A small two-legged robot needs a cross member that carries both legs, its electronics and the eyes by which it hangs. Positions run along the member from its middle.

- Two hip housings bolt underneath, centred at ±105 mm. Each has two M4 screws, 27 mm either side of its centre, and a key 7.8 mm wide, 40 mm long and 2 mm high.
- M6 lifting eyes stand on top at ±107 mm; each takes 260 N, 38° off plumb.
- An electronics holder fixes to the front with M5 screws at ±64 mm. A cable anchor fixes to the rear with one M5 at 134 mm.
- These fixings should be movable along the member while the wiring is worked out.
- One hip can put a bending moment of 26 N m into the member in the vertical plane.
- Dry indoor use. Two a year.

Movable fixings on the top, front and rear, and a key underneath, call for a slot on every side. A standard 30 × 30 aluminium profile with slot 8 has that as bought. At two a year I saw it, drill it and anodise it, and nothing else has to be machined.

The length is 300 mm. The outermost hip screws lie at 105 + 27 = 132 mm, which leaves 18 mm to each end.

Four 4.5 mm holes at ±78 and ±132 mm run down through the middle of the slots. The 8.2 mm slot lets a 7 mm M4 head drop to its floor, so nothing stands above the top face there. The 7.8 mm keys fit the lower slot and stop the housings from turning.

For bending I count only the four solid corners, which the holes don't touch. Their section modulus is about 1,100 mm³, so 26 N m gives 24 MPa, low for 6063-T6. The eyes stand almost above the hips, so a caught fall bends the bar mainly through the sling's slant: 160 N × 34 mm, or about 5 N m.

CAD program (CadQuery, mm):

```python
"""Pelvis bar."""

import math
import cadquery as cq

HIP_SPACING = 210
CLEAR = {2: 2.4, 2.5: 2.9, 3: 3.4, 4: 4.5, 5: 5.5}
BAR_SCREW_X = 27
BAR, BAR_L, BAR_CORNER, BAR_BORE, BAR_CORNER_HOLE, BAR_CORNER_AT = 30, 300, 2, 6.8, 4.2, 11.6
SLOT_W, SLOT_LIP, SLOT_INSIDE, SLOT_SIDE, SLOT_DEPTH = 8.2, 2.1, 16.5, 4.8, 9
SIDES = (1, -1)
FRONT_VIEW = "YZ"


def circle_of(diameter, count, start=0):
    turns = [math.radians(start + 360 * k / count) for k in range(count)]
    return [(diameter / 2 * math.cos(a), diameter / 2 * math.sin(a)) for a in turns]


BAR_HOLES = [a * HIP_SPACING / 2 + b * BAR_SCREW_X for a in SIDES for b in SIDES]


def bar_section():
    """Outline of the profile, as corner points."""
    h, floor = BAR / 2, BAR / 2 - SLOT_DEPTH
    slope = SLOT_DEPTH - SLOT_SIDE
    flank = [(SLOT_W / 2, h), (SLOT_W / 2, h - SLOT_LIP), (SLOT_INSIDE / 2, h - SLOT_LIP), (SLOT_INSIDE / 2, h - SLOT_SIDE), (SLOT_INSIDE / 2 - slope, floor)]
    corner = [(h - BAR_CORNER + x, h - BAR_CORNER + y) for x, y in circle_of(2 * BAR_CORNER, 16)[:5]]
    side = corner + flank + [(-x, y) for x, y in reversed(flank)]
    points = []
    for _ in range(4):
        points, side = points + side, [(-y, x) for x, y in side]
    return points


bar = cq.Workplane(FRONT_VIEW).polyline(bar_section()).close().extrude(BAR_L / 2, both=True)

voids = (
    cq.Workplane(FRONT_VIEW)
    .circle(BAR_BORE / 2)
    .pushPoints([(a * BAR_CORNER_AT, b * BAR_CORNER_AT) for a in SIDES for b in SIDES])
    .circle(BAR_CORNER_HOLE / 2)
    .extrude(BAR_L / 2, both=True)
)
screw_holes = (
    cq.Workplane("XY")
    .pushPoints([(x, 0) for x in BAR_HOLES])
    .circle(CLEAR[4] / 2)
    .extrude(BAR / 2, both=True)
)

result = bar.cut(voids).cut(screw_holes)
```
